Front end of a picker's frame: it joins two rails and holds the front ends of two guide rods.

Datum: the rails' front end face, on the frame's middle line at swing-axis height; x forward, y across, z up.
- Rails: 77 to 128 mm from the middle, z = 8 to 54, with M5 threads at (±101, 44), (±118, 35) and (±116, 17). Their tops fall by 6 mm over the outer 28 mm, and a groove 1.6 mm wide runs along each outer side at z = 41.
- Rods: 16 mm, at y = ±56, z = 30, ending at x = 1.5. They must not shift lengthwise.
- Behind, the nut on a stop block can stand as near as x = −14.
- With the stops set forward, a cylinder 24 mm across its flats passes through along y = 4, z = 29. A fitting 15 mm wide hangs from it. A 14 mm shock absorber reaches x = −3 at y = 30, z = 33.
- Each rod presses down with up to 190 N in a jam.
- People walk past, so no sharp corners.
- 600 a year.

The passing cylinder decides the middle of this piece: a window 84 × 28 mm, with a 20 mm notch through the underside for the hanging fitting. The cylinder clears it by 2 mm above and below.

Round the window the body carries on the rails' outline and bows in over 36 mm, so no corner stands out. Such a shape is sand cast in A356. Only the rear faces, the sides of the boss behind, the sockets and the screw holes are machined. The boss has 0.3 mm of play to each rail, which is less than a sand casting holds.

A boss 10 mm deep reaches back between the rails, so the rod sockets can be 12 mm deep without thickening the front. At 190 N the pressure is 190 / (16 × 12) = 1 MPa. An M5 set screw from above, through the boss, locks each rod. The six rail screws sit in deep counterbores with 7 mm of metal under their heads. Over and under the window the lips end at x = 28, where they are 4.3 and 3.6 mm thick, still enough to cast.

If it ran on, the lip over the window would thin to a knife edge at x = 33: too thin to cast, and sharp where people walk past. The cut that ends both lips is 96 mm wide, so its 6 mm corners lie outside the window's 84 mm.

The pattern rounds the outer edges of the window and its notch, of both lips and of the cut by 1 mm. The counterbores are machined, so their outer edges are filed round afterwards, by at least 0.5 mm. The model leaves these roundings out.

The model, in CadQuery:

```python
"""Nose."""

import math
import cadquery as cq

SIDES = (-1, 1)
RAIL_IN = 77
RAIL_OUT = 128
RAIL_LOW = 8
RAIL_TOP = 54
RAIL_GROOVE, RAIL_FALL = 41, 6
RAIL_PORTS = [(101, 44), (118, 35), (116, 17)]
RAIL_SEAT = 7  # metal under the heads of the rail screws
GUIDE_D, GUIDE_Y, GUIDE_H, GUIDE_SOCKET = 16, 56, 30, 12
NOSE_L, NOSE_BOSS, NOSE_BOW = 36, 10, 74
ROD_LOCK_X = -4.5  # set screws that keep the guide rods from shifting
NOSE_WINDOW = (84, 28, 29)  # width, height, centre height: kick cylinder and front damper pass when the stops are set forward
NOSE_NOTCH, NOSE_LIP = 20, 28  # the notch goes through the underside, for the cylinder's speed controller
KICK_AT = (4, NOSE_WINDOW[2])
CLEAR = {3: 3.4, 4: 4.5, 5: 5.5, 6: 6.6, 8: 9, 10: 11}


def rounded_bar(x, half, low, top, shoulder, upper, lower):
    """A section across the frame, with sloping shoulders from the side up to the top."""
    side = [(half, low, lower), (half, top - shoulder[1], upper), (half - shoulder[0], top, 40)]
    corners = side + [(-y, z, r) for y, z, r in side[::-1]]
    points = [cq.Vector(y, z) for y, z, _ in corners]
    section = cq.Workplane("YZ", origin=(x, 0, 0))
    for i, (_, _, radius) in enumerate(corners):
        corner = points[i]
        back = (points[i - 1] - corner).normalized()
        ahead = (points[(i + 1) % len(points)] - corner).normalized()
        angle = back.getAngle(ahead) / 2
        start = corner + back * (radius / math.tan(angle))
        middle = corner + (back + ahead).normalized() * (radius / math.sin(angle) - radius)
        end = corner + ahead * (radius / math.tan(angle))
        section = section.lineTo(start.x, start.y) if i else section.moveTo(start.x, start.y)
        section = section.threePointArc((middle.x, middle.y), (end.x, end.y))
    return section.close().val()


def nose_half(rise):
    """Half the nose's width, at a part of its length."""
    return RAIL_OUT - NOSE_BOW * (0.04 * rise + 0.96 * rise**2.8)


def nose_outside():
    sections = []
    for k in range(9):
        turn = math.radians(10.5 * k)
        rise, drawn = math.sin(turn), 1 - math.cos(turn) + 0.03 * math.sin(turn)
        sections.append(
            rounded_bar(
                NOSE_L * rise,
                nose_half(rise),
                RAIL_LOW + 8.5 * drawn,
                RAIL_TOP - 17 * drawn,
                (28, RAIL_FALL - 3 * drawn),
                7 - 1.5 * drawn,
                3 + 2 * drawn,
            )
        )
    # the rails' groove runs on round the corners
    groove = (
        cq.Workplane("XY", origin=(0, 0, RAIL_GROOVE))
        .spline([(NOSE_L * k / 8, nose_half(k / 8) - 0.7) for k in range(6)])
        .lineTo(NOSE_L, RAIL_OUT + 2)
        .lineTo(0, RAIL_OUT + 2)
        .close()
        .extrude(0.8, both=True)
        .mirror("XZ", union=True)
    )
    # the lips over and under the window end while they are still thick enough to cast
    lips = (
        cq.Workplane("XY", origin=(NOSE_LIP + 10, 0, 0))
        .box(20, NOSE_WINDOW[0] + 12, RAIL_TOP, centered=(True, True, False))
        .edges("|Z")
        .fillet(6)
    )
    return cq.Workplane(obj=cq.Solid.makeLoft(sections)).cut(groove).cut(lips)


def nose_window():
    notch = (
        cq.Workplane("YZ")
        .center(KICK_AT[0], RAIL_LOW)
        .rect(NOSE_NOTCH, NOSE_WINDOW[1])
        .extrude(NOSE_L, both=True)
    )
    floor = NOSE_WINDOW[2] - NOSE_WINDOW[1] / 2
    corners = cq.selectors.BoxSelector(
        (1 - NOSE_L, KICK_AT[0] - NOSE_NOTCH / 2 - 1, floor - 1),
        (NOSE_L - 1, KICK_AT[0] + NOSE_NOTCH / 2 + 1, floor + 1),
    )
    return (
        cq.Workplane("YZ")
        .center(0, NOSE_WINDOW[2])
        .slot2D(NOSE_WINDOW[0], NOSE_WINDOW[1])
        .extrude(NOSE_L, both=True)
        .union(notch)
        .edges("|X")
        .edges(corners)
        .fillet(3)
    )


boss = cq.Workplane("XY", origin=(-NOSE_BOSS, 0, RAIL_LOW)).box(
    NOSE_BOSS, 2 * (RAIL_IN - 0.3), RAIL_TOP - RAIL_LOW, centered=(False, True, False)
)

# guide rod sockets, with a lead-in
sockets = (
    cq.Workplane("YZ", origin=(-NOSE_BOSS, 0, 0))
    .pushPoints([(s * GUIDE_Y, GUIDE_H) for s in SIDES])
    .circle((GUIDE_D + 0.03) / 2)
    .extrude(GUIDE_SOCKET)
)
part = nose_outside().union(boss).cut(sockets)
part = part.faces("<X").edges("%CIRCLE").chamfer(0.5)

part = part.cut(nose_window())

rod_locks = (
    cq.Workplane("XY", origin=(0, 0, RAIL_TOP))
    .pushPoints([(ROD_LOCK_X, s * GUIDE_Y) for s in SIDES])
    .circle(5 / 2)
    .extrude(-(RAIL_TOP - GUIDE_H - GUIDE_D / 2 + 1))
)
part = part.cut(rod_locks)

# rail screws
ports = [(s * y, z) for s in SIDES for y, z in RAIL_PORTS]
screws = cq.Workplane("YZ").pushPoints(ports).circle(CLEAR[5] / 2).extrude(RAIL_SEAT)
heads = (
    cq.Workplane("YZ", origin=(RAIL_SEAT, 0, 0))
    .pushPoints(ports)
    .circle(9.5 / 2)
    .extrude(NOSE_L - 4 - RAIL_SEAT)
)
part = part.cut(screws).cut(heads)

# Not drawn: the pattern rounds the outer edges by 1, and those of the counterbores are filed round by at least 0.5
result = part
```
